Lower body and heat sink of a 25 W, 2.5-inch server SSD. From mid-width (x), the tip of the connector's tongue (y) and underside (z), in mm:

Room: 69.85 wide, 15 high, y to 100. M3 carrier screws: 2.5 deep from below at x ±30.86, y 14 and 90.6, or 3 deep from the sides at z 3.

Board: underside z 8, out to x ±33.1, but ±27.7 at y 10.2–17.8 and beyond 86.8; M2 screws at x ±30.2, y 6.8 and 83.2 pass 60 N. Chips below it: to z 6.8, x ±31.3, y 60–78, plus over 0.6 of filler. Connector: x −27.2 to 17.6, back to y 9.8.

Lid: 66.45 wide, seated at z 12.3, M3 screws (heads 5.5) at the carrier's positions; end walls at y 0.5–2 and 97.6–99.1, down to z 0.7 and 6.3.

Air at 3 m/s comes from the rear; the connector end is blocked. 100,000 a year.

Fins, floor and side walls can all run lengthwise, so I extrude them as one section in aluminium 6063-T6, then saw, mill, tap, blast and anodise.

Twenty grooves, 1.8 wide and 4.8 deep, add about 145 cm² of surface under a floor that ends at z 6. They stop at x ±27.5 to leave metal round the M3 threads. The fins are milled away up to y 17, so the air can leave downwards before the blocked end.

Inside, rails are milled to ledges at z 8 for the board, leaving four posts up to z 12.3 for the lid. Beside the lower chips the rails go down to the floor, which leaves 0.8 for filler. Each post has one M3 thread right through: lid screw from above, carrier screw from below.

The lid screws' heads reach 0.19 into the walls, hence the scallops. The rear recess starts at y 94.8, so that its 3 mm corners clear the lid's rear wall.

The part in CadQuery (millimetres):

```python
"""Base."""

from math import radians, tan
import cadquery as cq

WIDTH, HEIGHT = 69.85, 14.8
MOUNT_Y, MOUNT_X, SIDE_Z = (14, 90.6), 61.72 / 2, 3
M3 = 3
M3_MOUTH = 3.5
BASE_FRONT, BASE_REAR = 1, 99.6
WALL, EDGE, INNER_EDGE = 1.5, 0.7, 0.25
WALL_BEVEL, BEVEL_ANGLE = 2.2, 30  # height of the bevel at the walls' front corners, and its lean
SCALLOP, SCALLOP_Z = 6, 13.3  # room for the screw heads in the walls
FLOOR, RAIL_X, RAIL_ROOT = 6, 28, 1
POST, SEAT_Z = 7, 8  # the rails are cut down to the board's seat, but for four posts
BAY_Y = (42, 80.5)  # and down to the floor beside the lower flash
REBATE_Y, RELIEF = (2.3, 94.8), 3  # room for the cover's end walls, and slots that clear the front wall's corners
CORNER = 3  # milled inside corners
INSIDE = WIDTH / 2 - WALL
GROOVES, GROOVE, GROOVE_DEPTH, FIN_PITCH = 20, 1.8, 4.8, 2.8
FIN_TIP, FIN_ROOT = 0.4, 0.6
OUTLET_X, OUTLET_Y = 26.8, 17  # the air enters the grooves at the rear, and leaves them short of the plug
COVER_TOP = 14.3
PLATE = 2
NOTCH = 46
NOTCH_Y = 10.1  # the notch's depth in the floor
POST_Z = COVER_TOP - PLATE
PLUG_X = 30.13 - WIDTH / 2
BOARD_SCREW_X = 30.2
BOARD_SCREW_Y = (6.8, 83.2)
M2, M2_PITCH, M2_TAPPED, M2_DRILLED = 2, 0.4, 4.4, 5.2
MOUNTS = [(side * MOUNT_X, y) for side in (-1, 1) for y in MOUNT_Y]
BOARD_SCREWS = [(side * BOARD_SCREW_X, y) for side in (-1, 1) for y in BOARD_SCREW_Y]
GROOVE_X = [(k - (GROOVES - 1) / 2) * FIN_PITCH for k in range(GROOVES)]
LEAN = tan(radians(BEVEL_ANGLE))


def pocket(x, y, z, way=1):
    """The room of a milled pocket with its floor at z, open to the top (way 1) or to the underside (-1)."""
    return (
        cq.Workplane("XY", origin=(sum(x) / 2, sum(y) / 2, z))
        .rect(x[1] - x[0], y[1] - y[0])
        .extrude(way * 2 * HEIGHT)
        .edges("|Z")
        .fillet(CORNER)
    )


def corners_at(z, x):
    """Selects the section's corners at height z, between -x and x."""
    return cq.selectors.BoxSelector((-x, z - 0.1, -1), (x, z + 0.1, 1))


def base_section():
    """The base's extrusion, as (x, z)."""
    out, half = WIDTH / 2, GROOVE / 2
    fins = [corner for x in GROOVE_X if x > 0 for corner in
            ((x - half, 0), (x - half, GROOVE_DEPTH), (x + half, GROOVE_DEPTH), (x + half, 0))]
    right = [*fins, (out - EDGE, 0), (out, EDGE), (out, HEIGHT - EDGE), (out - EDGE, HEIGHT),
             (INSIDE + INNER_EDGE, HEIGHT), (INSIDE, HEIGHT - INNER_EDGE), (INSIDE, POST_Z),
             (RAIL_X, POST_Z), (RAIL_X, FLOOR)]
    points = right + [(-x, z) for x, z in reversed(right)]
    return (
        cq.Sketch()
        .polygon(points + points[:1])
        .vertices(corners_at(0, RAIL_X)).fillet(FIN_TIP).reset()
        .vertices(corners_at(GROOVE_DEPTH, RAIL_X)).fillet(FIN_ROOT).reset()
        .vertices(corners_at(FLOOR, INSIDE)).fillet(RAIL_ROOT).reset()
    )


across, front, rear = (-INSIDE, INSIDE), BASE_FRONT - 2 * CORNER, BASE_REAR + 2 * CORNER

base = (
    cq.Workplane("XZ", origin=(0, BASE_FRONT, 0))
    .placeSketch(base_section())
    .extrude(BASE_FRONT - BASE_REAR)
)

# chamfers on the upright corners
plan = (
    cq.Workplane("XY", origin=(0, (BASE_FRONT + BASE_REAR) / 2, 0))
    .box(WIDTH, BASE_REAR - BASE_FRONT, HEIGHT, centered=(True, True, False))
    .edges("|Z")
    .chamfer(EDGE)
)

# bevel at the front, chamfers on the other end edges
profile = (
    cq.Workplane("YZ")
    .polyline([(BASE_FRONT + EDGE, 0), (BASE_REAR - EDGE, 0), (BASE_REAR, EDGE), (BASE_REAR, HEIGHT - EDGE), (BASE_REAR - EDGE, HEIGHT),
               (BASE_FRONT + WALL_BEVEL * LEAN, HEIGHT), (BASE_FRONT, HEIGHT - WALL_BEVEL), (BASE_FRONT, EDGE)])
    .close()
    .extrude(WIDTH, both=True)
)
base = base.intersect(plan).intersect(profile)

for room in (
    pocket(across, (front, MOUNT_Y[0] - POST / 2), SEAT_Z),
    pocket(across, (MOUNT_Y[0] + POST / 2, MOUNT_Y[1] - POST / 2), SEAT_Z),
    pocket(across, BAY_Y, FLOOR),
    pocket(across, (REBATE_Y[1], rear), FLOOR),
    pocket((-OUTLET_X, OUTLET_X), (front, OUTLET_Y), GROOVE_DEPTH, -1),
    pocket((PLUG_X - NOTCH / 2, PLUG_X + NOTCH / 2), (front, NOTCH_Y), 0),
):
    base = base.cut(room)

rebate = cq.Workplane("XY", origin=(0, front, 0)).box(
    2 * INSIDE, REBATE_Y[0] - front, SEAT_Z, centered=(True, False, False)
)
reliefs = (
    cq.Workplane("XY")
    .pushPoints([(side * (INSIDE - RELIEF / 2), REBATE_Y[0]) for side in (-1, 1)])
    .circle(RELIEF / 2)
    .extrude(SEAT_Z)
)
scallops = (
    cq.Workplane("XY", origin=(0, 0, SCALLOP_Z))
    .pushPoints(MOUNTS)
    .circle(SCALLOP / 2)
    .extrude(HEIGHT)
)
base = base.cut(rebate).cut(reliefs).cut(scallops)

base = (
    base
    # SFF-8201 bottom holes; the cover screws enter from above
    .copyWorkplane(cq.Workplane("YX"))
    .pushPoints([(y, x) for x, y in MOUNTS])
    .cskHole(M3, M3_MOUTH, 90, depth=POST_Z)
    # SFF-8201 side holes
    .copyWorkplane(cq.Workplane("YZ", origin=(WIDTH / 2, 0, 0)))
    .pushPoints([(y, SIDE_Z) for y in MOUNT_Y])
    .cskHole(M3, M3_MOUTH, 90, depth=WIDTH / 2 - MOUNT_X)
    .copyWorkplane(cq.Workplane("ZY", origin=(-WIDTH / 2, 0, 0)))
    .pushPoints([(SIDE_Z, y) for y in MOUNT_Y])
    .cskHole(M3, M3_MOUTH, 90, depth=WIDTH / 2 - MOUNT_X)
    .copyWorkplane(cq.Workplane("XY", origin=(0, 0, SEAT_Z)))
    .pushPoints(BOARD_SCREWS)
    .hole(M2, M2_TAPPED)
    .copyWorkplane(cq.Workplane("XY", origin=(0, 0, SEAT_Z)))
    .pushPoints(BOARD_SCREWS)
    .hole(M2 - M2_PITCH, M2_DRILLED)
)

result = base
```
